Main blade for a folding pocket tool, 50,000 a year. It must have 40 mm of edge or more, for rope and food, and get by with a tap rinse after salt water.

Datum: its post (4.9 across), blade shut, x to the tip, y to the handle's open side. The stack gives it 2 mm between washers 10 across.

- A leaf spring, 1 thick, runs from (16, -9), passes 7.4 from the post's axis and ends 3.8 beyond that nearest point. It may be lifted 0.5. It must hold the blade shut, and open at 180 degrees.
- A 2.5 pin at (10.5, -5.1) is the shut stop.
- Other parts begin at x = 66.
- Folded pliers lie 0.25 beside one face, up to y = 0.6. Keep 0.5 clear.
- The handle's edge dips to y = 3.5 near x = 20, for a thumbnail.

Users lean on mid-edge with 50 N.

I blank it from 420 stainless, which takes an edge at 54 HRC and stands rinsing, use the full 2 mm and grind both faces after hardening.

The tip is 61 from the post and the edge about 48 long. A flat grind of 4 degrees a side thins the blade to 0.52 behind the honed edge, which has 18 degrees a side. The grind also makes room for the pliers: at y = 0.6 the face has fallen back 0.4, so the gap is about 0.65.

The base is a 7.9 cam between two flats at 7.4, so the leaf lifts 0.5 on the way and drops at each end. The shut flat is relieved, so the leaf bears on its far corner and keeps the blade on the pin. Open, a shoulder 1.5 high covers the leaf's whole end. Leaning on the blade puts 50 × 37/7.9 = 235 N there.

A through slot for the thumbnail, 2.5 wide, comes out of the same die as the outline.

The model, in FreeCAD:

```python
"""Knife."""

import math

import FreeCAD as App
import Part
from FreeCAD import Vector

BORE_D = 5
PIVOTS = 86
SHEET = 1
BEND_R = 1.5
LEAF_PAST = 3.8
LEAF_ROOT = 70
PIN_D = 2.5
REST_ARM, REST_RISE = 10.5, 2.4  # the shut blade lands on the stop pin, this far ahead of its post and above the bends of the handle's floor, which end at y = -7.5
WEB, CAM = 10, 7.9
CAM_LIFT, SHOULDER, KICK, BASE_RELIEF = 0.5, 1.5, 12.2, 0.4
BLADE_T = 2
KNIFE_EDGE, KNIFE_GRINDS = [(13, -5), (47.5, -5, 80), (61, -0.4)], [(0.2, 4), (-0.01, 18)]  # half the land, angle; the honed bevels meet
KNIFE_SLOT = (13, 4.2), (25.3, 4), 2.5


def both_faces(edge, t, half_land, angle):
    return [(edge, t / 2 + half_land, angle), (edge, t / 2 - half_land, -angle)]


def run_on(edge, more=4):
    """An edge drawn on past the point."""
    step = (Vector(*edge[-1]) - Vector(*edge[-2][:2])).normalize() * more
    return [*edge[:-1], (edge[-1][0] + step.x, edge[-1][1] + step.y)]


def rounded(corners):
    """Lines and tangent arcs through corners."""
    points = [Vector(*c[:2]) for c in corners]
    path, last = [], points[0]
    for k, corner in enumerate(corners[1:], 1):
        if len(corner) == 3:
            into, out = (points[k] - points[k - 1]).normalize(), (points[k + 1] - points[k]).normalize()
            half = into.getAngle(out) / 2
            reach = corner[2] * math.tan(half)
            start, end = points[k] - into * reach, points[k] + out * reach
            middle = points[k] + (out - into).normalize() * (corner[2] / math.cos(half) - corner[2])
            path += [Part.makeLine(last, start), Part.Arc(start, middle, end).toShape()]
            last = end
        else:
            path.append(Part.makeLine(last, points[k]))
            last = points[k]
    return path


def bevel(edge, z, angle, height=2):
    """What a wheel grinds off along an edge that sets out along +x and has the metal on its left."""
    side = math.copysign(1, angle)
    slope = math.tan(math.radians(abs(angle)))
    reach = min(height / slope, 14)
    x, y = edge[0]
    section = [(-1, -side * slope), (reach, side * reach * slope), (reach, side * 2 * height), (-1, side * 2 * height)]
    profile = Part.makePolygon([Vector(x, y + u, z + v) for u, v in [*section, section[0]]])
    return Part.Wire(rounded(edge)).makePipeShell([profile], True, False)


def turned(corners, angle):
    c, s = math.cos(math.radians(angle)), math.sin(math.radians(angle))
    return [(x * c - y * s, x * s + y * c, *r) for x, y, *r in corners]


# The leaf's length from its root to the cam, its slope where it lies on the cam, and how far it drops onto a flat
run, rise = PIVOTS - LEAF_ROOT, WEB - SHEET
length = math.sqrt(run**2 + rise**2 - CAM**2)
slope = math.degrees(math.atan2(rise, run) - math.atan2(CAM, length))
drop = math.degrees(CAM_LIFT / length)

# The base has a cam between two flats, a shoulder for the leaf's end and a kick for the stop pin.
# The flat that shuts it is relieved, so that the leaf bears on its corner and keeps the kick on the pin
flat, lean = CAM - CAM_LIFT, -slope - drop
arm, seat = math.sqrt(CAM**2 - flat**2), SHEET + BEND_R - WEB + REST_RISE + PIN_D / 2
corners = [
    *turned([(-arm, flat), (LEAF_PAST, flat), (LEAF_PAST, flat + SHOULDER)], lean),
    (27, 7.9, 40), (54.5, 4.2, 4), *KNIFE_EDGE[::-1],
    (KICK, seat, 0.8), (REST_ARM - 2, seat, 1.5),
    *turned([(arm + 1, BASE_RELIEF - flat, 3), (-arm, -flat)], lean),
]

cam = Part.Arc(Vector(*corners[-1]), Vector(*turned([(-CAM, 0)], lean)[0]), Vector(*corners[0])).toShape()
piece = Part.Face(Part.Wire([*rounded(corners), cam])).extrude(Vector(0, 0, BLADE_T))
piece = piece.cut(Part.makeCylinder(BORE_D / 2, BLADE_T))

(x0, y0), (x1, y1), slot_w = KNIFE_SLOT
a, b = Vector(x0, y0), Vector(x1, y1)
along = (b - a).normalize() * (slot_w / 2)
across = Vector(-along.y, along.x)
slot = Part.Wire([
    Part.makeLine(a + across, b + across),
    Part.Arc(b + across, b + along, b - across).toShape(),
    Part.makeLine(b - across, a - across),
    Part.Arc(a - across, a - along, a + across).toShape(),
])
piece = piece.cut(Part.Face(slot).extrude(Vector(0, 0, BLADE_T)))

ground_edge = run_on([(KICK, KNIFE_EDGE[0][1]), *KNIFE_EDGE[1:]])
for grind in KNIFE_GRINDS:
    for ground in both_faces(ground_edge, BLADE_T, *grind):
        piece = piece.cut(bevel(*ground))

result = piece
Part.show(result)
```
